Behind the front wall of the carrier's sliding bumper runs an upright cross rib, and both guides pull on it. Datum: bumper front face, centreline, floor.

The rib's rear face is 62.35 mm back. There two guide sleeves, 15.88 mm in diameter, butt against it at ±355 mm, 64 mm up. An M8 screw comes through each sleeve from behind; no spanner reaches the rib's front side once the bumper is built.

The 3.04 mm front wall curves back at the corners with an inner radius of 66.96 mm, centred at ±325 mm and 70 mm back. The rib should meet it there. Five gussets tie rib and wall together. A lid closes the top at 101.1 mm, except in the middle, where a scanner hood 88 mm across hangs down to 105 mm. The bumper's lower edge is at 35 mm.

Worst case is 250 N at the middle of the front. 60 a year, painted.

With the guides 710 mm apart, 250 N in the middle bends the bumper with 44 N m. Wall, gussets and rib share that as a box about 58 mm deep, so the rib pulls with some 760 N.

I cut it flat by laser from 4.76 mm S355, 781.6 mm wide, so that its ends touch the wall inside the corner curves and can be welded there. It stands from 48 to 101.1 mm above the floor, under the lid.

In the middle a dip 135 mm wide and 25 mm deep keeps it 29 mm below the scanner's hood. The 28 mm left there sees about 6 MPa from the pull. Its middle lies 12.5 mm below that of the full rib, so the pull also bends it, with up to 9.5 N m; that adds 15 MPa. Some 21 MPa in all is little for S355.

Since no spanner reaches the front, each guide gets an M8 weld nut on that side. The 10.6 mm holes centre the nuts' collars, and their threads are plugged while the bumper is painted.

The model, in CadQuery:

```python
"""Skirt rib, drawn flat: x from the centreline, y up from the floor, z forward from the rib's rear face."""

import math
import cadquery as cq

WIDTH = 800
LENGTH = 1300
FRONT = -LENGTH / 2
SIDES = (1, -1)  # left, right
SKIN = 1.9
SHEET = 3.04
STRIP = 4.76
PLATE = 6.35
NOSE_R = 75
NOTCH_W = 115
BUMPER_TRAVEL = 12
SKIRT_Y = FRONT - BUMPER_TRAVEL  # it leads by its stroke, and is flush with the nose when pushed home
SKIRT_TOP = 103
SKIRT_DEPTH = 92
SKIRT_INSET = 5
GUIDE_X = 355
GUIDE_Z = 64
GUIDE_LENGTH = 104
WELD_NUT_HOLE = 10.6
RIB_Z = 48
RIB_DIP = 25
BLOCK_L = 56
BULKHEAD_Y = SKIRT_Y + SKIRT_DEPTH + BUMPER_TRAVEL
RAIL_FROM = BULKHEAD_Y + PLATE
BUMPER_FITTED = GUIDE_LENGTH - BLOCK_L
RIB_Y = RAIL_FROM - BUMPER_FITTED  # the rear face of the skirt's rib


top, corner = SKIRT_TOP - SKIN, NOSE_R - SKIRT_INSET
half = WIDTH / 2 - NOSE_R + math.sqrt((corner - SHEET) ** 2 - (SKIRT_Y + corner - RIB_Y + STRIP) ** 2)  # meets the wall in its corners
notch = (
    cq.Workplane("XY")
    .box(NOTCH_W + 20, 2 * RIB_DIP, STRIP, centered=(True, True, False))
    .edges("|Z")
    .fillet(10)
    .translate((0, top, 0))
)
rib = (
    cq.Workplane("XY")
    .box(2 * half, top - RIB_Z, STRIP, centered=(True, False, False))
    .edges("|Z")
    .fillet(3)
    .translate((0, RIB_Z, 0))
    .cut(notch)
    .pushPoints([(s * GUIDE_X, GUIDE_Z) for s in SIDES])
    .circle(WELD_NUT_HOLE / 2)
    .cutBlind(STRIP)
)

result = rib
```
